Design the pressing arm of a hand-worked hold-down clamp. Take the rear pivot as datum, with the arm level and pointing forward. There it turns on a Ø5.42 pin between two fixed cheeks 6.3 mm apart. A link with the same inside width pushes down on a second Ø5.42 pin 15 mm ahead, and an upright M6 threaded spindle stands 50.4 mm ahead, held by a 10 mm hexagon nut above and another below. The work can push the spindle up with 981 N. When the clamp is shut, a stop edge on the link rests on the arm's top about 26 mm ahead of the datum. The arm swings up 98° and should stay put when left half way. Nothing but the spindle and its nuts may hang more than 9 mm below the pivot line. Chips and splashes are normal; 50,000 are needed a year, cheaply.

The spindle needs a bore of over 6 mm, yet the arm must fit a 6.3 mm slot. One 3 mm strip of S355, folded double round a sleeve, gives both without a weld. A progressive die cuts and folds it, and the pivot holes are reamed through both plies to Ø5.5 while a jig squeezes these to 6.3 mm over all, so that the holes line up in the slot.

The worst section is at the link pin: 981 × 35.4 = 34,700 Nmm. With the plies 13.2 mm high, less the hole, the section modulus is 162 mm³ and the stress 215 MPa, about 0.6 of yield. That height hangs 6.6 mm below the pivot line and gives the nuts a sleeve of the same height to clamp.

The sleeve's bore is 6.3 mm to clear M6, so its inside radius of 3.15 mm is just over one thickness. The plies flare into it at 45°. Drag against the cheeks must hold the arm half way. Parallel plies 6.3 mm over all, just the width of the slot, would give none, so the die leaves each ply splayed outward by 0.8°, or 0.6 mm at the rear pivot. The program draws the arm in this free state. The 0.3 mm seam is what remains between them once they are squeezed into the slot, where each then presses with about 60 N. At a friction of 0.15 and a radius of 4 mm that is 2 × 60 × 0.15 × 4 = 72 Nmm of drag, against some 18 Nmm from the weight of arm and spindle. The tail is round about the pivot.

The part in build123d (millimetres):

```python
"""Arm."""

from math import radians, tan
from build123d import *

T = 3
SEAM = 0.3  # in the slot, between the arm's plies, which spring out against the cheeks: the arm's side clearance
ARM_HALF = SEAM / 2 + T
CHEEK_IN = ARM_HALF
BD = 15
PIVOT_D = 5.5
ARM_H = 13.2
REACH, SLEEVE_D = 50.4, 6.3
NECK_R, NECK_ANGLE = 3, 45
PLY_FREE = 0.8  # degrees that each ply splays before it is fitted, so that it presses with 60 N
PLY_Y = ARM_HALF - T / 2
SLEEVE_START = Vector(-REACH, 0) + Vector(0, (SLEEVE_D + T) / 2).rotate(Axis.Z, -NECK_ANGLE)
NECK = Vector(SLEEVE_START.X + (SLEEVE_START.Y - PLY_Y) / tan(radians(NECK_ANGLE)), PLY_Y)
# The splayed ply's middle at the rear pivot, and its end, 1 too long until the tail is cut round
REAR = NECK + Vector(-NECK.X, 0).rotate(Axis.Z, PLY_FREE)
TAIL = NECK + Vector(ARM_H / 2 + 1 - NECK.X, 0).rotate(Axis.Z, PLY_FREE)

with BuildPart() as arm:
    # One strip, folded double round the sleeve
    with BuildSketch():
        with BuildLine():
            FilletPolyline(TAIL, NECK, SLEEVE_START, radius=NECK_R + T / 2)
            CenterArc((-REACH, 0), (SLEEVE_D + T) / 2, 90 - NECK_ANGLE, 90 + NECK_ANGLE)
        trace(line_width=T)
    extrude(amount=ARM_H / 2, both=True)
    # Round tail and pivot holes, square to the splayed ply
    with BuildSketch(Location((REAR.X, REAR.Y, 0), (0, 0, PLY_FREE)) * Plane.XZ.location):
        Rectangle(ARM_H, ARM_H, align=(Align.MIN, Align.CENTER))
        Circle(ARM_H / 2, mode=Mode.SUBTRACT)
        with Locations((0, 0), (-BD, 0)):
            Circle(PIVOT_D / 2)
    extrude(amount=CHEEK_IN, both=True, mode=Mode.SUBTRACT)
    mirror(about=Plane.XZ)

result = arm.part
```
